A hose reel turns in two plastic bushes, each standing on a 22 mm round frame tube that crosses under the reel's axis. This part holds one bush down, and the same part serves both ends. From the crest of the tube, the bush's centre is 22 mm up. The bush is 43.8 mm in diameter where it is held, between two flanges 22.5 mm apart and 49 mm across. It must be kept from lifting or moving sideways under a 200 N tug on the reel, and the owner fits it with hand tools. It stands in the rain, and 40,000 are needed a year.

The reel's weight goes straight into the tube, so this part only has to resist lift and side pull. A hat-shaped strap of 3 mm DC01 sheet does that, blanked and formed in a press, then powder coated.

Its arch has an inside radius of 22 mm, which leaves 0.2 mm on the bush's diameter for the coat. The strip is 22 mm wide and sits between the bush's flanges with 0.5 mm of play, so it also stops the bush from sliding along the axis.

Two flat feet lie on the tube, with 6.6 mm holes for M6 bolts 39 mm each side of centre, which keeps the bolt heads clear of the arch.

With 200 N of lift, each foot bends by 100 × 15.5 = 1,550 N mm. On 33 mm³ that is 47 MPa, a third of the sheet's lowest yield of about 140. The bends are no tighter than one thickness inside.

CAD program (CadQuery, mm):

```python
"""Front strap."""

import cadquery as cq

M6_HOLE = 6.6
BUSH_D = 44
STRAP_T = 3
STRAP_W = 22
STRAP_BOLT_X = 39
STRAP_FOOT = 12

r, half = BUSH_D / 2, STRAP_BOLT_X + STRAP_FOOT
outer = r + STRAP_T
# The inner and outer bends at each foot share a centre at (bend_x, bend_z)
bend_x, bend_z = r + 2 * STRAP_T, 2 * STRAP_T

strap = (
    cq.Workplane("XZ")
    .moveTo(half, 0)
    .lineTo(half, STRAP_T)
    .lineTo(bend_x, STRAP_T)
    .tangentArcPoint((outer, bend_z), relative=False)
    .lineTo(outer, r)
    .threePointArc((0, r + outer), (-outer, r))
    .lineTo(-outer, bend_z)
    .tangentArcPoint((-bend_x, STRAP_T), relative=False)
    .lineTo(-half, STRAP_T)
    .lineTo(-half, 0)
    .lineTo(-bend_x, 0)
    .tangentArcPoint((-r, bend_z), relative=False)
    .lineTo(-r, r)
    .threePointArc((0, 2 * r), (r, r))
    .lineTo(r, bend_z)
    .tangentArcPoint((bend_x, 0), relative=False)
    .close()
    .extrude(STRAP_W / 2, both=True)
)
strap = strap.edges("|Z and (<X or >X)").fillet(STRAP_T)

result = (
    strap.copyWorkplane(cq.Workplane("XY", origin=(0, 0, STRAP_T)))
    .rarray(2 * STRAP_BOLT_X, 1, 2, 1)
    .hole(M6_HOLE)
)
```
